Tools for a robot arm hang on a 12 mm aluminium plate with a 50 H7 hole through it, which has to be centred on the arm's tool mount, an aluminium face with a 50 H7 bore and a 1 mm chamfer at its mouth. The two faces meet, six screws and a pin carry the tool of up to 16 kg, and the part wanted stays in the plate and only locates, through many tool changes. Hoses and leads run through the middle and need 40 mm clear; 1,000 are needed a year.

A spigot milled on the plate would need thicker stock, nearly all of it cut away, and aluminium would wear against aluminium. A ring turned from C45 tube and pressed into the plate avoids both.

It is 17 mm long: 12 fill the plate and 5 stand out into the mount's bore, well past the chamfer. The pressed part is 50.07 mm, for 0.02 to 0.07 mm of interference. The spigot is 49.98 and slides into the mount with as much clearance.

Being smaller, the spigot passes freely through the plate's hole when the ring is pressed in from the tool's side, and a 1 mm cone between the two diameters starts the press fit.

The 44 mm bore leaves a 3 mm wall, enough for a part that carries no load, and its ends are chamfered by 1 mm so that they do not cut the hoses.

The model, in CadQuery:

```python
"""Centring ring."""

import cadquery as cq

TOOL_PLATE_T = 12
CENTRING_RING = [(22, -5), (24.99, -5), (24.99, 0), (25.035, 1), (25.035, TOOL_PLATE_T), (22, TOOL_PLATE_T)]

result = (
    cq.Workplane("XZ")
    .polyline(CENTRING_RING)
    .close()
    .revolve(360, (0, 0, 0), (0, 1, 0))
    .edges(cq.selectors.RadiusNthSelector(0))
    .chamfer(1)
    .faces("<Z")
    .edges(cq.selectors.RadiusNthSelector(-1))
    .chamfer(0.5)
    .faces(">Z")
    .edges(cq.selectors.RadiusNthSelector(-1))
    .chamfer(0.3)
)
```
